Four posts inside a robot's pedestal end in a plate that carries the camera head. I need that plate.

From the pan axis, x right and y forward: the posts are 20 in diameter with M8 threads in their tops, at x ±86, y ±52. The head rests on the plate's top with a ring 106 outside and 46 inside. A slip ring with a 44.5 flange hangs in that ring, and its three leads go down through the middle.

Two cleats, 12 × 62, stand on top at x ±76.9. Each has M6 threads at y ±11 and takes 5 mm dowels at y ±24. One more 5 mm dowel, at x 42, y 0, places the head fore and aft. The pedestal's plastic top lies on the plate and is held by M3 screws at x ±40, y ±56.

The head weighs 16 kg and puts 21 N m on the plate when the robot brakes with the cameras tilted up. Keep within 230 × 160. 200 a year.

Everything here lies in one plane, so the plate is laser-cut from 6061-T6. Dowel holes, threads and countersinks follow in a jig, because the dowels set where the head points.

It is 6 mm thick: the M8 countersinks over the posts are 5 mm deep, so the heads lie flush under the pedestal's top. At 204 × 136 it covers the posts with 6 mm to spare.

The cleats' screws stand only 9 mm inboard of the posts' line, and braking adds 21 N m / 104 mm = 202 N to a pair of posts.

A 56 mm hole clears the slip ring's 44.5 flange and its leads, and still leaves the head a seat 25 mm wide all round. Five dowel holes are 4.98 for a press fit. The four M3 threads for the pedestal go right through.

The part in build123d (millimetres):

```python
"""Mast plate."""

from build123d import *

SIDES = (-1, 1)
CLEAR = {2.5: 2.9, 3: 3.4, 4: 4.5, 5: 5.5, 6: 6.6, 8: 9}  # clearance holes, ISO 273 medium
TIGHT = 0.02  # press fit of bushes and dowels
DOWEL_D = 5
HIGH = (Align.CENTER, Align.CENTER, Align.MAX)
UP = (0, 0, 1)


def seat(at, way, x_dir=None):
    """A place on a face: `way` points out of the material."""
    return Plane(at, x_dir=x_dir, z_dir=way).location


def seats(points, z, way=UP):
    return [seat((x, y, z), way) for x, y in points]


def corners(x, y, cx=0, cy=0):
    return [(cx + i * x, cy + j * y) for i in SIDES for j in SIDES]


def raised(places, height):
    return [p * Pos(0, 0, height) for p in places]


def within(frame, places):
    return [frame * p for p in places]


def holes(places, d, depth):
    with Locations(*places):
        Cylinder(d / 2, depth, align=HIGH, mode=Mode.SUBTRACT)


def countersunk(places, m, depth):
    """Holes for ISO 10642 screws."""
    holes(places, CLEAR[m], depth)
    with Locations(*places):
        Cone(m / 2, 1.13 * m, 0.63 * m, align=HIGH, mode=Mode.SUBTRACT)


def window(plane, centre, width, height, radius):
    with BuildSketch(plane) as shape:
        with Locations(centre):
            SlotOverall(max(width, height), min(width, height), rotation=90 * (height > width)) if 2 * radius >= min(width, height) else RectangleRounded(width, height, radius)
    return shape.sketch


PED_Z = 570
PED_T = 3
PED_SCREWS = corners(40, 56)
CLEAT_X = 83
CLEAT_W = 12
PLATE_T = 6
MAST_Z = PED_Z - PED_T  # height of the plate's top in the robot; here the plate is drawn with its top at z = 0
UPPER_POSTS = corners(86, 52)
HEAD_DOWEL = (42, 0)
CLEAT_PLAY = 0.1
CLEAT_DOWELS = [(0, s * 24) for s in SIDES]
CLEATS = [seat((s * (CLEAT_X - CLEAT_PLAY - CLEAT_W / 2), 0, MAST_Z), UP, (s, 0, 0)) for s in SIDES]
CLEAT_BOLTS = [(0, s * 11) for s in SIDES]
MAST_DOWELS = seats([HEAD_DOWEL], MAST_Z) + [p for cleat in CLEATS for p in within(cleat, seats(CLEAT_DOWELS, 0))]

with BuildPart() as plate:
    extrude(window(Plane.XY, (0, 0), 204, 136, 14), amount=-PLATE_T)
    holes(seats([(0, 0)], 0), 56, PLATE_T)
    countersunk(seats(UPPER_POSTS, 0), 8, PLATE_T)
    holes([p for cleat in CLEATS for p in within(cleat, seats(CLEAT_BOLTS, -MAST_Z))], CLEAR[6], PLATE_T)
    holes(raised(MAST_DOWELS, -MAST_Z), DOWEL_D - TIGHT, PLATE_T)
    holes(seats(PED_SCREWS, 0), 3, PLATE_T)

result = plate.part
```
